- The seat of a coil spring on a hexagon axle, inside a conveyor roller.
- Axle: 17.46 mm across flats.
- Spring: 26 mm outside, 22 mm inside, pressing with 24 to 35 N.
- The washer must come to rest against two stakes on opposite flats of the axle. Each is 5 mm wide and 1.2 mm high.
- On its way there it must pass an equal pair, 47 mm earlier, on flats turned by 60 degrees.
- It slides on by hand and must not work its way past the second pair in use.
- The roller tube around it has a bore of 57.5 mm.
- Closed in, dry, with a trace of oil.
- Quantity: 21 in each conveyor, 4200 a year.

The washer has to pass one pair of stakes and stop at the next, so its hole does the sorting. It is a hexagon of 17.8 mm with two notches, 6 mm wide and 20.9 mm across, which clear the first pair by 0.5 mm all round. The hexagon keeps the washer from turning, so the notches stay 60 degrees away from the second pair. Those stakes measure 19.9 mm across and catch about 1 mm of metal on each side. A round hole would have to clear the axle's corners, 20.2 mm across. That is more than the 19.9 mm over the stakes, so they would have next to nothing to catch.

The notches end within a radius of 10.9 mm and the spring begins at 11 mm, so a centred coil sits on unbroken metal. The spring can shift about 1 mm on the axle, and then up to half the width of its 2 mm wire laps a notch; the rest of the coil still bears on the washer. The 30 mm outside diameter reaches 2 mm past the spring.

It is laser cut from 2 mm S235, because 4200 a year doesn't pay for a press tool. Tumbling takes off the burrs, and zinc plating protects it.

CAD program (OpenSCAD, mm):

```openscad
// Axle washer. Its two notches pass the stakes that lie within the spring.

$fn = 96;

IN = 25.4;
AXLE_AF = 11 / 16 * IN;
STAKE_W = 5;
STAKE_H = 1.2;
STOP_TURN = 60;
AXLE_WASHER_D = 30;
AXLE_WASHER_AF = 17.8;
AXLE_WASHER_T = 2;

module hexagon(flats) {
    circle(d = flats / cos(30), $fn = 6);
}

linear_extrude(AXLE_WASHER_T)
    difference() {
        circle(d = AXLE_WASHER_D);
        hexagon(AXLE_WASHER_AF);
        rotate(STOP_TURN)
            square([STAKE_W + 1, AXLE_AF + 2 * STAKE_H + 1], center = true);
    }
```
